In a small combat robot each weapon motor sits on a 2 mm aluminium plate that swings a few degrees to keep its tyre pressed on a ring. The bush holds that plate down at two points and lets it move. From the boss face on which the plate lies, an M2.5 button screw, 6 mm long with a 4.7 mm head, goes into an insert 3 mm deep. At one point the plate has a 4.25 mm hole, at the other a slot 4.4 mm wide and 6.8 mm long; one design must serve both. A tyre turns 10 mm above the boss face. The motor unit weighs about 41 g, so a 200 g hit puts some 80 N on it in any direction. There is no lubrication. Sixteen bushes are needed a year.

The screw has to be tight while the plate stays free, so the bush must be a hard stop that is slightly taller than the plate. Its body is 2.25 mm long, which leaves 0.25 mm of float over the 2 mm plate.

The body is 4.2 mm in diameter: 0.05 mm of play in the pivot hole, 0.2 mm in the slot. If one bush took the whole 80 N, the pressure would be 80 / (4.2 × 2) = 9.5 MPa, low for brass. Brass also slides dry on aluminium without galling and turns quickly from bar.

The head is 7 mm wide and 0.8 mm thick. Over the slot it still covers 1.3 mm on each side, so the plate can't lift off. With a total height of 3.05 mm, the 6 mm screw fills the insert with 2.95 mm of thread. The bore is 2.7 mm, and a 0.2 mm chamfer leads the body in.

CAD program (CadQuery, mm):

```python
"""Carrier bush."""

import cadquery as cq

GAP = 0.2  # here the chamfer at the body's foot
SCREW_HOLE = 2.7
CARRIER_T = 2
BUSH_D = 4.2
BUSH_HEAD_D = 7
BUSH_HEAD_T = 0.8
BUSH_FLOAT = 0.25

BUSH_L = CARRIER_T + BUSH_FLOAT

# screwed tight on its insert, it leaves the carrier free
bush = (
    cq.Workplane("XY")
    .circle(BUSH_D / 2)
    .extrude(BUSH_L)
    .faces("<Z")
    .chamfer(GAP)
    .union(cq.Workplane("XY", origin=(0, 0, BUSH_L)).circle(BUSH_HEAD_D / 2).extrude(BUSH_HEAD_T))
    .cut(cq.Workplane("XY").circle(SCREW_HOLE / 2).extrude(BUSH_L + BUSH_HEAD_T))
)

result = bush
```
